- Door over the cell in a pipette controller's head. It slides 5 mm back, then lifts off, repeatedly.
- Datum: nose axis, x backward; heights from the rim of the band below.
- Band: an oval 40 mm wide ending at x 135, its rim 2 mm wide and curved to 428 mm radius. Behind x 128.4 its wall is cut away to below the speed wheel, so the tail is open.
- Its catches: x 105 to 109, inner faces at y ±12.84, lower faces 3.2 mm under the rim.
- Detent bumps: peaks at x 53.65, y ±6.5, from 4 to 7 mm under the rim. They stand on the band's two keels, y ±4.4 to ±5.6, which rise 2.5 mm above the rim and end at x 60.5.
- Fixed cover in front: 1.7 mm thick, its edge a 26 mm arc about x 68.
- Speed wheel: 18.4 mm across, axis x 127.2, top 3 mm under the rim. The lid must keep it from lifting.
- Cell: top 0.3 mm under the rim at x 80, held down by a foam pad 20 × 12 × 7 mm.
- 20,000 a year; splashes, 70% ethanol, 10 to 40 °C.

A lid opened repeatedly should not rely on hooks that bend each time. This one slides: two stiff hooks at x 107 pass under the band's catches with 0.03 mm of room. Their barbs are 4 mm long, so the 5 mm slide frees them with 1 mm to spare.

Only two fingers bend. Each rides 0.5 mm over a detent, and with about 9 mm of free length and 1.1 mm of mean thickness the strain is 1.5 × 1.1 × 0.5/9² = 1%, which ABS takes repeatedly.

At the front a lap, 1.1 mm thick, reaches 2.5 mm under the cover. It holds that end down and catches drips at the seam. At the tail a curved skirt ends 0.2 mm above the speed wheel and keeps it on.

The crown leaves about 6.5 mm over the cell, so the 7 mm pad is squeezed. Three grooves, 0.4 mm deep, give the thumb a hold. The lid is injection moulded in ABS.

The model, in CadQuery:

```python
"""Battery lid. Origin on the nose axis, x backward, z up; the band's rim lies at z 5 there and curves down to about z -17 at the tail."""

import cadquery as cq
from math import asin, cos, degrees, pi, radians, sin, sqrt, tan

DRAFT = 0.6
LEAN = tan(radians(DRAFT))
DECK_R, DECK_Z, SEAM = 420, -3, 0.15  # the band's underside lies on this sphere
OVAL_L, OVAL_W, OVAL_FULL = 67.5, 20, 0.4  # the oval of the band's plan
BAND_H = 8
BAND_WALL = 2
CROWN, COVER_EDGE, COVER_WALL = 7.2, 0.8, 1.7
LID_X, LID_R = 42, 26  # the battery lid's curved front edge
LID_SLIDE = 5
LAP = 2.5
LAP_T = 1.1
LAP_Y = 16
DETENT_X = 53
LID_HOOKS, HOOK_W, HOOK_T, BARB, LID_CATCH = (107,), 5, 0.9, 0.7, 4.8
LID_ROOM = 0.03  # between barb and catch
KEEL_Y = (4.4, 5.6)
BOARD_Z = -23.7
BOARD_T = 1.2
WHEEL_X = 127.2
WHEEL_H = 5.2
WHEEL_SEAT = (WHEEL_X, 0, BOARD_Z + BOARD_T)


def deck_z(x, y=0, h=0):
    return DECK_Z - DECK_R + sqrt((DECK_R + h) ** 2 - x * x - y * y)


def deck(h=0):
    """All that lies under the level h above the band's underside."""
    return cq.Workplane("XZ", origin=(0, 0, DECK_Z - DECK_R)).sphere(DECK_R + h)


def block(x0, x1, y0, y1, z0, z1):
    return cq.Workplane(origin=(x0, y0, z0)).box(x1 - x0, y1 - y0, z1 - z0, centered=False)


def pin(radius, start, length, lean):
    """A round upright pin that grows by lean along its way."""
    return cq.Workplane(obj=cq.Solid.makeCone(radius, radius + lean * length, length, cq.Vector(*start)))


def drafted(x0, x1, y0, y1, z0, z1, lean=LEAN):
    """A block with these sizes at z0 that grows toward z1."""
    g = lean * (z1 - z0)
    return (
        cq.Workplane(origin=((x0 + x1) / 2, (y0 + y1) / 2, z0))
        .rect(x1 - x0, y1 - y0)
        .workplane(offset=z1 - z0)
        .rect(x1 - x0 + 2 * g, y1 - y0 + 2 * g)
        .loft(ruled=True)
    )


def oval(t, inset):
    return OVAL_L - (OVAL_L - inset) * cos(t), (OVAL_W - inset) * sin(t) * sqrt(1 + OVAL_FULL * cos(t) ** 2)


def fullness(x):
    """The square of the oval's width at x, as a share of its greatest."""
    s = x / OVAL_L - 1
    return (1 - s * s) * (1 + OVAL_FULL * s * s)


def skin(grid, inset):
    """A smooth face through rows of points, or the face that lies inset behind it."""
    face = cq.Face.makeSplineApprox(grid, minDeg=3)
    if not inset:
        return face
    return skin([[p - face.normalAt(p).normalized() * inset for p in row] for row in grid], 0)


def crown(inset):
    high = lambda x, y: BAND_H + COVER_EDGE + CROWN * (fullness(x) - (y / OVAL_W) ** 2)
    face = skin([[cq.Vector(x, y, deck_z(x, y, high(x, y))) for y in range(-24, 25, 6)] for x in range(0, 151, 10)], inset)
    parts = block(8, 140, -21, 21, -60, 30).val().split(face).Solids()
    return cq.Workplane(obj=min(parts, key=lambda s: s.Center().z))


def oval_prism(inset, lean):
    """The oval of the band's plan as a tall prism that narrows upward by lean."""
    wires = []
    for z in (-30, 25):
        points = [cq.Vector(*oval(k * pi / 16, inset + z * lean), z) for k in range(32)]
        wires.append(cq.Wire.assembleEdges([cq.Edge.makeSpline(points, periodic=True)]))
    return cq.Workplane(obj=cq.Solid.makeLoft(wires, True))


def hook_place(x):
    """y of a hook's outer face and z of its catch."""
    y = OVAL_W * sqrt(min(fullness(x - HOOK_W / 2), fullness(x + HOOK_W / 2 + LID_SLIDE))) - BAND_WALL - 1
    return y, deck_z(x, y, LID_CATCH)


def under_rim(x):
    """What lies under the small flat of the rim over a hook's barb."""
    return (
        block(-3, 5, -60, 60, -12, 0)
        .rotate((0, 0, 0), (0, 1, 0), degrees(asin(x / DECK_R)))
        .translate((x, 0, deck_z(x, hook_place(x)[0] - 1, BAND_H)))
    )


def hook(x):
    y, z = hook_place(x)
    catch = z - LID_ROOM
    arm = (
        drafted(x - HOOK_W / 2, x + HOOK_W / 2, y - HOOK_T, y, z - 2.2, z + 14)
        .union(block(x - 2.3, x + 2.3, y - 0.5, y + 1.2, z, z + 14).cut(under_rim(x)))
        .intersect(crown(0.6))
    )
    barb = (  # the lid's barbs slide under their catches without bending
        cq.Workplane("YZ", origin=(x, 0, 0))
        .polyline([(y - 0.5, z - 2.05), (y, z - 2.05), (y + BARB, z - 0.85), (y + BARB, catch), (y - 0.5, catch)])
        .close()
        .extrude(2, both=True)
    )
    return arm.union(barb)


def lid_plan(grow):
    """A tall prism of all that lies behind the lid's seam."""
    r = LID_R + grow
    return cq.Workplane(origin=(LID_X + LID_R + 50, 0, -30)).slot2D(100 + 2 * r, 2 * r).extrude(60)


def top():
    """The battery lid's part of the domed top."""
    cap = (
        crown(0)
        .intersect(oval_prism(1, 0.02))
        .cut(deck(BAND_H))
        .cut(crown(COVER_WALL).intersect(oval_prism(BAND_WALL + 0.2, 0.02)))
        .intersect(lid_plan(-0.25))
    )
    for x in LID_HOOKS:
        arm = hook(x)
        cap = cap.cut(under_rim(x)).union(arm).union(arm.mirror("XZ"))
    return cap


# lies under the cover's edge: it holds the lid down and sheds spills
lap = (
    lid_plan(LAP)
    .cut(lid_plan(-1.6))
    .intersect(block(0, LID_X + 12, -LAP_Y, LAP_Y, -9, 20))
    .intersect(crown(COVER_WALL - 0.5))
    .cut(crown(COVER_WALL + SEAM + LAP_T))
    .cut(block(30, 60, -18, 18, -9, 20).cut(lid_plan(-SEAM)).cut(crown(COVER_WALL + SEAM)))
)

# closes the band over the speed wheel and keeps the wheel on
skirt = (
    pin(8.8, (-2.2, 0, WHEEL_H + 0.2), 9, LEAN)
    .cut(pin(7.6, (-2.2, 0, WHEEL_H), 10, -LEAN))
    .intersect(drafted(-5, 9, -10, 10, WHEEL_H, 15))
    .translate(WHEEL_SEAT)
)

finger = drafted(DETENT_X - 3.4, DETENT_X, KEEL_Y[1] + 0.4, KEEL_Y[1] + 1.4, deck_z(DETENT_X, 0, 2.5), 12)  # rides over a detent at 1% strain

lid = top().union(lap)
for s in (finger, finger.mirror("XZ"), skirt):
    lid = lid.union(s.intersect(crown(0.6)))

# thumb grooves
for k in range(3):
    groove = cq.Workplane(origin=(LID_X + 7 + 2.5 * k, 0, 0)).slot2D(8 + 2 * k, 1.2, 90).extrude(20)
    lid = lid.cut(groove.cut(crown(0.4)))

result = lid
```
